Two rubber blades, 20 mm apart, wipe the floor under a scrubbing robot, and at each end of their holder something must close the gap between them so that suction draws from the floor and not from the side. The holder's end face is 20 mm wide, its lower edge is 12 mm above the floor and a flange overhangs it 30 mm up; the blades run 3 mm past that face and end 27 mm up, and at work the holder sinks up to 1.5 mm from these heights. The closure meets grit, cable covers and door sills from the side at walking pace in dirty water, and must let them pass; 2,000 are needed a year.

The closure has to seal lightly and fold away from obstacles, so it is a plain rectangle of natural rubber, cut on a steel-rule die. It is glued to the holder's end.

It is 20 mm wide to fill the space between the blades, and 3 mm thick to end flush with them. It reaches from 1 mm above the floor to 27 mm, level with the blades' top edges. When the holder sinks 1.5 mm, the lower edge is pressed on the floor by 0.5 mm, enough to close the gap without much drag.

The lower 11 mm hang free and bend round what they meet. The upper 15 mm give 300 mm² of glued face. With no holes or notches, one piece fits either end.

The part in CadQuery (millimetres):

```python
"""End flap. It shuts the end between the blades, and gives way to what it meets. It is drawn lying flat: y is the height above the floor, z the thickness."""

import cadquery as cq

HOLDER_W = 20
BLADE_H = 27
FLAP_T = 3
FLAP_Z0 = 1

result = (
    cq.Workplane("XY")
    .center(0, (BLADE_H + FLAP_Z0) / 2)
    .rect(HOLDER_W, BLADE_H - FLAP_Z0)
    .extrude(FLAP_T)
)
```
